We need the gear that turns the output shaft in a toy car's gear case, 100,000 a year. Take the shaft's axis as datum, with z 0 just above the case's inner cover, whose face is at z −0.2 mm.

The shaft has a hexagon 3 mm across flats from z 0.4 to 8, then a 6 mm collar that stops the gear. The gear slides on from the cover's end. The cover's face keeps it there, round a sunk mouth 5 mm across.

The driving piece is nylon, on a parallel axis 12 mm away. Its pinion has 12 teeth, module 0.5, 20°, shift +0.3 module, from z 3.3 to 8; the reduction is to be 3:1. Below the pinion it has a larger wheel, 16.7 mm across, from z 0.3 to 3.3. Both pieces can float 0.2 mm along their axes. The case leaves a radius of 10 mm. Shock torque on the shaft is 0.063 N m, either way; the gears run in grease.

The larger wheel next door is in the way. It leaves only 3.65 mm of radius below z 3.3, so the teeth can't sit at the cover's end. I put them on a long hub: teeth from z 3.9 to 7.5, hub 6.2 mm across from z 0 to 8. With both pieces floated toward each other, 0.2 mm still separates gear and wheel.

A 3:1 ratio gives 36 teeth. Their shift is −0.3 module, to suit the pinion at 12 mm centres. Shock puts 0.063 / 0.009 = 7 N on a 3.6 mm face, about 13 MPa with a form factor of 0.3. Acetal carries that and runs well against nylon.

The hexagonal bore is 3.05 mm across flats, so the gear slides on by hand, with a lead-in at the collar's end. The disc is hollowed on both sides to a 1.4 mm web, for even walls in the mould.

The part in FreeCAD (millimetres):

```python
"""Shaft gear. Slides on the shaft's inner hexagon, captive between its collar and the gear cover."""

from math import acos, copysign, cos, pi, radians, sin, tan

import FreeCAD as App
import Part
from FreeCAD import Vector

CORE_DRAFT = 0.5  # the hub's two ends; the bore has none
LEAD_IN = 0.4
ROOT_ROUND = 0.4  # inside corners
SECOND = (0.5, 12, 36)
PRESSURE_ANGLE, SHIFT, BACKLASH = 20, 0.3, 0.2  # shift and backlash in modules
GEAR_PLAY = 0.1
GEAR_WEB, GEAR_RIM = 1.4, 1.4
SHAFT_GEAR_START = 3.9
SHAFT_GEAR_FACE = 3.6
SHAFT_GEAR_LENGTH = 8
SHAFT_GEAR_HUB = 6.2
SHAFT_HEX = 3


def lean(height, angle):
    """How far a drafted face moves over its height."""
    return abs(height) * tan(radians(angle))


def peg(d, start, end, draft=CORE_DRAFT):
    """A round of diameter d at start that narrows toward end; a negative draft widens it."""
    height = end - start
    return Part.makeCone(d / 2, d / 2 - lean(height, draft), abs(height),
                         Vector(0, 0, start), Vector(0, 0, copysign(1, height)))


def gear_outline(stage, pinion):
    """The involute teeth of a stage's pinion or wheel, with round roots; one tooth points along x."""
    module, teeth, shift = stage[0], stage[1 if pinion else 2], SHIFT if pinion else -SHIFT
    angle, pitch_r = radians(PRESSURE_ANGLE), module * teeth / 2
    base_r, tip_r, root_r = pitch_r * cos(angle), pitch_r + module * (1 + shift), pitch_r - module * (1.25 - shift)
    start_r = max(base_r, root_r + 0.35 * module)
    involute = lambda a: tan(a) - a
    half = lambda r: (pi / 2 + 2 * shift * tan(angle) - BACKLASH / 2) / teeth + involute(angle) - involute(acos(base_r / r))
    polar = lambda r, a: Vector(r * cos(a), r * sin(a), 0)
    flank, step = (start_r, (start_r + tip_r) / 2, tip_r), 2 * pi / teeth
    edges = []
    for a in (k * step for k in range(teeth)):
        edges += [
            Part.Arc(*[polar(r, a - half(r)) for r in flank]).toShape(),
            Part.LineSegment(polar(tip_r, a - half(tip_r)), polar(tip_r, a + half(tip_r))).toShape(),
            Part.Arc(*[polar(r, a + half(r)) for r in flank[::-1]]).toShape(),
            Part.Arc(polar(start_r, a + half(start_r)), polar(root_r, a + step / 2), polar(start_r, a + step - half(start_r))).toShape(),
        ]
    return Part.Face(Part.Wire(edges))


def coring(stage, hub_d, start, face):
    """The two ring-shaped hollows that leave a wheel its hub, web and rim."""
    rim_r, depth = stage[0] * (stage[2] / 2 - 1.25 - SHIFT) - GEAR_RIM, (face - GEAR_WEB) / 2
    ring = peg(2 * rim_r, 0, depth, 10).cut(peg(hub_d, 0, depth, -10))
    ring = ring.makeFillet(ROOT_ROUND, [e for e in ring.Edges if e.CenterOfMass.z > depth - 0.001])
    return [
        ring.translated(Vector(0, 0, start)),
        ring.rotated(Vector(0, 0, 0), Vector(1, 0, 0), 180).translated(Vector(0, 0, start + face)),
    ]


def hexagon(flats, start, end):
    r = flats / 2 / cos(pi / 6)
    corners = [Vector(r * cos(k * pi / 3), r * sin(k * pi / 3), start) for k in range(6)]
    return Part.Face(Part.makePolygon(corners + corners[:1])).extrude(Vector(0, 0, end - start))


def hex_bore(flats, start, end):
    """A hexagonal bore with a lead-in at its mouth (start)."""
    mouth = peg(flats + 2 * LEAD_IN, start, start + copysign(2 * LEAD_IN, end - start), 45)
    return hexagon(flats, start, end).fuse(mouth).removeSplitter()


gear = gear_outline(SECOND, False).extrude(Vector(0, 0, SHAFT_GEAR_FACE))
gear = gear.translated(Vector(0, 0, SHAFT_GEAR_START))
gear = gear.cut(coring(SECOND, SHAFT_GEAR_HUB, SHAFT_GEAR_START, SHAFT_GEAR_FACE))
gear = gear.multiFuse([
    peg(SHAFT_GEAR_HUB, SHAFT_GEAR_START, 0),
    peg(SHAFT_GEAR_HUB, SHAFT_GEAR_START + SHAFT_GEAR_FACE, SHAFT_GEAR_LENGTH),
]).removeSplitter()
gear = gear.cut(hex_bore(SHAFT_HEX + GEAR_PLAY / 2, SHAFT_GEAR_LENGTH, 0))

result = gear
Part.show(result)
```
